- Job: hold up a 210 mm aluminium plate that softens at 475 °C, while lamps heat the plate from the disc's side.
- Datum: plate centre, x and y in the plate's back face.
- Plate and wafer weigh about 6 N. A 10 N push may come at the plate's rim.
- The disc rests at its centre on a ring collar, 26 mm outside. Up to 5 mm of height is free.
- A boss passes through: a cross in an 18 mm circle, with a bar 7 mm wide along x and an arm 6 mm wide along y, centred at x = 0.5 and ending at y = -7. It must set the disc's turn and allow one way only. Hot, the boss grows 0.08 mm across the bar.
- Lift pins, 3 mm, pass on a 188 mm circle at 96.5, 177.5, 276.5 and 357.5°. Loose liners there, with 11.3 mm flanges, must be trapped.
- Fluorine plasma; 300 a year.

The disc must be stiff at 475 °C yet let light through, so it is perforated alumina: pressed, fired, and ground on both faces.

At 206 × 4 mm it supports the plate nearly to its rim. The main openings are 36 holes of 19 mm, with 12.5, 8 and 7 mm holes in the gaps. Together they open 38% of the area.

The weakest ring runs between the nine 8 mm holes, where 42 mm of web is left. Half of it, carrying the push and half the weight, sees about 20 MPa, a small part of alumina's strength.

The central opening follows the boss with 0.2 mm of play as fired. Inside it only four small lands are ground, to 7.12 mm apart, and they set the turn.

Firing could move a lift hole by 1%, or 0.9 mm. These four are therefore diamond-drilled afterwards from the lands, at 8 mm, which still covers the liners' flanges.

The model, in FreeCAD:

```python
"""Backing disc. The fired blank has `stock` on both faces and the key lands, and no lift holes yet."""

import FreeCAD as App
import Part
from FreeCAD import Vector
from math import cos, dist, hypot, radians, sin

EDGE = 0.5
BOSS_D = 18
KEY_W, KEY_R = 7, 1  # the bar of the boss's cross, which sets the disc's turn
KEY_PLAY = 0.12  # between raised, ground lands; takes the key at 475 C while the ceramic is still cold
KEY_LAND, KEY_LANDS_APART = 1.7, 13.7
NOSE_W, NOSE_X, TAIL_Y, NOSE_BLEND = 6, 0.5, -7, 2.2  # off centre, so that the disc fits one way only
BOSS_PLAY = 0.2  # a side, to faces that stay as fired
LIFT_D, LIFT_ANGLES = 8, (96.5, 177.5, 276.5, 357.5)
DISC_D, DISC_T = 206, 4
RIM_CIRCLE = 188
SMALL_D, SMALL_RINGS = 7, [(96.5, 9, 36), (RIM_CIRCLE, 18, 16)]  # the lift holes take four places of the rim
LAMP_RINGS = [(37, 9, 36, 8), (70, 9, 16, 19), (121, 9, 16, 19), (130, 9, 36, 12.5), (165, 18, 6, 19)]


def polar(circle, angle):
    return circle / 2 * cos(radians(angle)), circle / 2 * sin(radians(angle))


LIFT_HOLES = [polar(RIM_CIRCLE, angle) for angle in LIFT_ANGLES]
SMALL_HOLES = [polar(circle, angle) for circle, count, first in SMALL_RINGS for angle in range(first, 360, 360 // count)
               if all(dist(polar(circle, angle), lift) > LIFT_D for lift in LIFT_HOLES)]


def through_box(width, length, x=0, y=0):
    """Box centred on x, y that reaches beyond both faces of the disc."""
    return Part.makeBox(width, length, 4 * DISC_T, Vector(x - width / 2, y - length / 2, -2 * DISC_T))


def through_pin(d, x=0, y=0):
    """Cylinder on x, y that reaches beyond both faces of the disc."""
    return Part.makeCylinder(d / 2, 4 * DISC_T, Vector(x, y, -2 * DISC_T))


def corners(prism):
    """Upright edges, from the axis outwards."""
    upright = [e for e in prism.Edges if e.BoundBox.ZLength > DISC_T]
    return sorted(upright, key=lambda e: hypot(e.CenterOfMass.x, e.CenterOfMass.y))


def boss(play=0):
    bar = through_box(2 * BOSS_D, KEY_W + 2 * play)
    nose = through_box(NOSE_W + 2 * play, BOSS_D, NOSE_X, TAIL_Y - play + BOSS_D / 2)
    # the cylinder's seam is turned to -y, where the short tail leaves it outside the cross
    barrel = through_pin(BOSS_D + 2 * play).rotated(Vector(0, 0, 0), Vector(0, 0, 1), -90)
    cross = bar.fuse(nose).common(barrel).removeSplitter()
    cross = cross.makeFillet(KEY_R, corners(cross)[4:])
    return cross.makeFillet(NOSE_BLEND, corners(cross)[:4])


def socket(stock):
    lands_y = KEY_W + KEY_PLAY - 2 * stock + KEY_LAND
    lands = [through_box(KEY_LAND, KEY_LAND, x * KEY_LANDS_APART / 2, y * lands_y / 2)
             for x in (-1, 1) for y in (-1, 1)]
    return boss(BOSS_PLAY).cut(lands)


stock = 0

disc = Part.makeCylinder(DISC_D / 2, DISC_T + 2 * stock, Vector(0, 0, -stock))
disc = disc.makeChamfer(EDGE + stock, [e for e in disc.Edges if isinstance(e.Curve, Part.Circle)])

openings = [socket(stock)]
for circle, count, first, d in LAMP_RINGS:
    openings += [through_pin(d, *polar(circle, first + i * 360 / count)) for i in range(count)]
openings += [through_pin(SMALL_D, x, y) for x, y in SMALL_HOLES]
if not stock:
    openings += [through_pin(LIFT_D, x, y) for x, y in LIFT_HOLES]

result = disc.cut(openings)
Part.show(result)
```
